One motor of a delta robot, with its arm, hangs under this beam in the top of a welded steel frame.

Datum: the point on the beam's centreline nearest the robot's axis.

- One end meets a rail's upright face 375.3 mm from the datum. The other meets a second beam's side 230.9 mm away. Both faces are parallel, 30° off square to the beam.
- That second beam is 25 mm high; the tops are flush.
- A third beam butts against the inner side, 245 mm toward the rail.
- The motor's block bolts up against a 44 mm wide pad underneath. Toward the rail: two M6 screws at 65 mm, 13 mm either side of the centreline, and two 4 mm dowels at 51 mm, 16 mm either side.
- Each screw passes down through a 10 mm steel spacer and is tightened to 5 kN.
- Load: 90 N down, and 6 N·m of twist about the beam's length, 12 for a moment.
- 10 a year.

Twist decides the section, since any turn of the beam turns the arm. A closed flat steel tube, 50 x 25 x 2 mm, has a torsion constant of about 69,000 mm⁴. Even if one 315 mm stretch took all 6 N·m, it would turn 6,000 × 315 / (80,000 × 69,000) = 0.0003 rad. Bending is small: 90 N over 606 mm gives about 6 MPa.

The 50 mm width leaves 3 mm beside the pad on each side for its weld, and 25 mm matches the neighbour's height.

Both ends are sawn at the same 30°, parallel to each other, so the saw is set once.

The holes are drilled after welding, when the beam has finished moving. The lower wall has 6.6 mm holes for the screws and 4 mm holes for the dowels. The upper wall has 10.5 mm holes, so that the spacers drop through and stand on the lower wall. The clamping force then bypasses the hollow section.

CAD program (FreeCAD, mm):

```python
"""Slant beam."""

import FreeCAD as App
import Part
from FreeCAD import Vector
from math import cos, radians, sin, tan

BASE_R = 150
CLEAR = {3: 3.4, 4: 4.5, 5: 5.5, 6: 6.6}
FRAME_W = 900
TUBE = 50
INSIDE = FRAME_W / 2 - TUBE
BEAM_W, BEAM_H, BEAM_R = 50, 25, 3
BEAM_WALL = 2
BEAM_MEET = (BASE_R * (1 + cos(radians(60))) - BEAM_W / 2) / sin(radians(60))
# (place along the beam from the datum, mitre) of each end
BEAM_ENDS = ((-(INSIDE - BASE_R * sin(radians(30))) / cos(radians(30)), 30), (BEAM_MEET, 30))
BLOCK_SCREWS = [(-13, -65), (13, -65)]
BLOCK_DOWELS = [(-16, -51), (16, -51)]
DOWEL_D = 4
SPACER_HOLE = 10.5
UP = Vector(0, 0, 1)
DOWN = Vector(0, 0, -1)


def rounded_bar(w, h, r):
    bar = Part.makeBox(w, FRAME_W, h, Vector(-w / 2, -FRAME_W / 2, -h / 2))
    return bar.makeFillet(r, [e for e in bar.Edges if e.BoundBox.YLength > FRAME_W / 2])


tube = rounded_bar(BEAM_W, BEAM_H, BEAM_R).cut(
    rounded_bar(BEAM_W - 2 * BEAM_WALL, BEAM_H - 2 * BEAM_WALL, BEAM_R - BEAM_WALL)
)

# the length between the mitred ends
(y1, mitre1), (y2, mitre2) = BEAM_ENDS
corners = [
    Vector(x, y + x * tan(radians(mitre)), -BEAM_H)
    for x, y, mitre in (
        (-BEAM_W, y1, mitre1),
        (BEAM_W, y1, mitre1),
        (BEAM_W, y2, mitre2),
        (-BEAM_W, y2, mitre2),
    )
]
between = Part.Face(Part.makePolygon(corners + corners[:1])).extrude(Vector(0, 0, 2 * BEAM_H))
tube = tube.common(between)

holes = []
for x, y in BLOCK_SCREWS:
    holes.append(Part.makeCylinder(CLEAR[6] / 2, BEAM_H, Vector(x, y, 0), DOWN))
    holes.append(Part.makeCylinder(SPACER_HOLE / 2, BEAM_H, Vector(x, y, 0), UP))
for x, y in BLOCK_DOWELS:
    holes.append(Part.makeCylinder(DOWEL_D / 2, BEAM_H, Vector(x, y, 0), DOWN))
for hole in holes:
    tube = tube.cut(hole)

result = tube
Part.show(result)
```
